- Closes the underside of a stacked cell culture flask and carries its lowest gas-permeable film, with room air beneath the film.
- Datum: shelf plane z = 0, far end y = 0, centre line x = 0. The film lies at z = 3.55 and sees 2 kPa from above.
- The tray above has two 4.9 mm spigots at (0, 49) and (0, 104), reaching 1.5 mm below the film. Its lips enter edge notches of 4.5 mm radius, 1.8 mm deep, at y = 49 and 104 on both sides and x = ±27.5 on the far end. Adhesive holds them.
- At y = 152 a polystyrene plate is laser welded on, along a band from z = 2.2 to 3.0.
- Robot jaws grip the sides at 120 to 121 mm.
- Cells are viewed through it by microscope. A thumb presses with 50 N on a 10 mm patch.
- Users add a 70 × 30 mm label underneath, which mustn't rub on the shelf.
- Gamma sterilised; 300,000 a year.

The part must be clear, weld to polystyrene and leave air under a film, so I mould it in medical polystyrene. Everything draws in line with the stack, and the end face has 0.5° of draft, so the mould needs no slide.

The plate is 2 mm thick. Taken as held only at its edges, it reaches about 32 MPa under the thumb, at a round mark that leaves 1.8 mm, below the material's 40 MPa or so, and it is still thin enough to look through.

Domes 0.85 mm high, 4.5 mm from neighbour to neighbour, hold the film up. Stand-offs at corners and notches leave the gap open on three sides. The spigots get 5 mm sockets, 1.8 mm deep, so they never bottom before the film is seated.

Underneath, a standing rim 0.7 mm high and 1.2 mm wide lifts the plate off the shelf. Raised marks, 0.3 mm high, frame the user's label and stay clear of the shelf.

CAD program (CadQuery, mm):

```python
"""Bottom tray."""

import math
import cadquery as cq

width, length, corner_r = 120.5, 152, 10
wall = 1.2
draft = 1
cover_t = 2  # the two outer plates bear the grip of a hand
air_gap = 0.85
post_ys = (49, 104)  # posts and side notches
post_d, post_rib_span = 8, 12
floor_play = 0.2
socket_d, lap = 5, 1.6  # length of the upper tray's spigots and notch lips, the film's thickness included
socket_h = lap + floor_play
end_notch_x, notch_r, notch_depth, notch_blend = 27.5, 4.5, 1.8, 2
notch_lip_t, notch_lip_arc, notch_lip_gap = 0.8, 70, 0.1  # the tray above has a lip in each notch, which laps this tray
notch_land, corner_land, header_land = 12, 12, 9  # lengths of the stand-offs; air enters between them
header_w = 4
header_y = length - header_w
dome_d, dome_pitch, dome_columns, dome_rows, field_y = 2, 6.35, 18, 23, 76
tip_r, tip_arc = 20, 1.5  # a nearly flat tip spreads the film's load; the flanks are straight
well_d, well_h = 2.4, 0.2  # a round mark in the middle of each tray
foot_h = 0.7
bottom_h = foot_h + cover_t + air_gap
mark_x, mark_span_x, mark_span_y, mark_l, mark_w, mark_h = 20.5, 32, 74, 13, 0.8, 0.3
tab_l, tab_w, tab_y = 16, 1.2, 149.5
manifold_r = 1
posts = [(0, y) for y in post_ys]
notch_out = notch_r - notch_depth
notches = [(s * (width / 2 + notch_out), y) for s in (-1, 1) for y in post_ys] + [(s * end_notch_x, -notch_out) for s in (-1, 1)]
notch_ways = (0, 0, 180, 180, 90, 90)


def plan(inset, end):
    """A layer's outline, set in by inset, from the far end to y = end."""
    return (
        cq.Sketch()
        .push([(0, (inset + end) / 2)])
        .rect(width - 2 * inset, end - inset)
        .reset()
        .push(notches)
        .circle(notch_r + inset, mode="s")
        .reset()
        .clean()
        .vertices("not ((<X or >X) and (<Y or >Y))")  # the notches' mouths
        .fillet(notch_blend - inset)
        .reset()
        .vertices("<Y and (<X or >X)")
        .fillet(corner_r - inset)
        .reset()
        .vertices(">Y")
        .fillet(manifold_r)
        .reset()
    )


def notch_arcs(thickness, height):
    """A drafted, round-ended strip in each notch, from the face of its lip inward."""
    inner = notch_r - notch_lip_gap - notch_lip_t
    outer = inner + thickness
    half = math.radians(notch_lip_arc / 2)
    c, s = math.cos(half), math.sin(half)
    strip = (
        cq.Workplane("XY")
        .moveTo(outer * c, -outer * s)
        .threePointArc((outer, 0), (outer * c, outer * s))
        .tangentArcPoint((inner * c, inner * s), relative=False)
        .threePointArc((inner, 0), (inner * c, -inner * s))
        .tangentArcPoint((outer * c, -outer * s), relative=False)
        .close()
        .extrude(height, taper=draft)
        .val()
    )
    return cq.Workplane("XY").newObject(
        [
            strip.moved(cq.Location(cq.Vector(x, y, 0), cq.Vector(0, 0, 1), way))
            for (x, y), way in zip(notches, notch_ways)
        ]
    )


def drafted_recess(diameter, depth, x, y, top):
    """The round space of a blind hole that narrows downward from z = top."""
    r = diameter / 2
    return cq.Solid.makeCone(
        r - depth * math.tan(math.radians(draft)), r, depth, cq.Vector(x, y, top - depth), cq.Vector(0, 0, 1)
    )


def deck(height, seat_h=socket_h, end_draft=0):
    """A drafted slab with lips in its notches, its top sunk by the air gap between stand-offs, header and post rings.

    The sockets' floors and the lips' ends lie seat_h below the top.
    """
    slab = cq.Workplane("XY").placeSketch(plan(0, length + header_w)).extrude(height, taper=draft)
    beyond = (
        cq.Workplane("YZ")
        .polyline(
            [
                (length, 0),
                (length + 2 * header_w, 0),
                (length + 2 * header_w, height),
                (length - height * math.tan(math.radians(end_draft)), height),
            ]
        )
        .close()
        .extrude(width, both=True)
    )
    slab = slab.cut(beyond)  # end face, welded to the grid

    sunk = plan(wall, header_y)
    half = notch_land / 2
    for a, b in ((corner_land, post_ys[0] - half), (post_ys[0] + half, post_ys[1] - half), (post_ys[1] + half, length - header_land)):
        sunk = sunk.push([(0, (a + b) / 2)]).rect(width + 2, b - a).reset()
    a, b = end_notch_x + half, width / 2 - corner_land
    sunk = (
        sunk.push([(0, 0)])
        .rect(2 * end_notch_x - notch_land, 4 * wall)
        .reset()
        .push([(-(a + b) / 2, 0), ((a + b) / 2, 0)])
        .rect(b - a, 4 * wall)
        .reset()
        .clean()
        .push(posts)
        .circle(post_d / 2, mode="s")
        .rect(post_rib_span, wall, mode="s")
        .rect(wall, post_rib_span, mode="s")
        .reset()
    )
    slab = slab.cut(cq.Workplane("XY", origin=(0, 0, height - air_gap)).placeSketch(sunk).extrude(air_gap))

    slab = slab.union(notch_arcs(2 * (notch_lip_t + notch_lip_gap), height - seat_h))
    for x, y in posts:
        slab = slab.cut(drafted_recess(socket_d, seat_h, x, y, height))
    return slab.cut(drafted_recess(well_d, well_h, 0, field_y, height - air_gap))


def with_domes(tray, height):
    """Adds the film supports, level with the stand-offs: two square grids, one in the other's gaps."""

    def tip(angle):
        angle = math.radians(angle)
        return (tip_r * math.sin(angle), air_gap - tip_r + tip_r * math.cos(angle))

    dome = (
        cq.Workplane("XZ")
        .moveTo(0, air_gap)
        .threePointArc(tip(tip_arc / 2), tip(tip_arc))
        .bezier([tip(tip_arc), (dome_d / 2, 0)])
        .lineTo(0, 0)
        .close()
        .revolve(360, (0, 0, 0), (0, 1, 0))
        .val()
    )
    roof = height - air_gap
    field = [
        ((i - (dome_columns - k - 1) / 2) * dome_pitch, field_y + (j - (dome_rows - k - 1) / 2) * dome_pitch)
        for k in (0, 1)
        for i in range(dome_columns - k)
        for j in range(dome_rows - k)
    ]
    clear = [p for p in field if all(math.dist(p, post) > (post_rib_span + dome_d) / 2 for post in posts)]
    domes = [dome.moved(cq.Location(cq.Vector(x, y, roof))) for x, y in clear]
    lanes = (
        cq.Workplane("XY", origin=(0, field_y, roof - well_h))
        .pushPoints([(s * (k + 0.25) * dome_pitch, 0) for s in (-1, 1) for k in range(1, dome_columns // 2)])
        .box(dome_pitch, dome_rows * dome_pitch, well_h, centered=(True, True, False), combine=False)
        .vals()
    )
    # the flush lanes keep the roof in narrow faces, each with few domes
    return cq.Workplane(obj=tray.val().fuse(*lanes, *domes))


tray = deck(bottom_h, end_draft=draft / 2)
# leaves the standing rim
tray = tray.cut(cq.Workplane("XY").placeSketch(plan(wall, length - wall)).extrude(foot_h, taper=draft))

# raised marks that frame the user's label
mark_ends = [(s, post_ys[1] + s * mark_span_y / 2) for s in (-1, 1)]
marks = (
    cq.Workplane("XY", origin=(0, 0, foot_h - mark_h))
    .pushPoints([(-mark_x - (mark_l - mark_w) / 2, y) for s, y in mark_ends])
    .rect(mark_l, mark_w)
    .extrude(mark_h)
    .pushPoints(
        [(-mark_x, y - s * (mark_l - mark_w) / 2) for s, y in mark_ends] + [(-mark_x - mark_span_x, post_ys[1])]
    )
    .rect(mark_w, mark_l)
    .extrude(mark_h)
    .pushPoints([(0, tab_y)])
    .rect(tab_l, tab_w)
    .extrude(mark_h)
)
tray = tray.union(marks)

result = with_domes(tray, bottom_h)
```
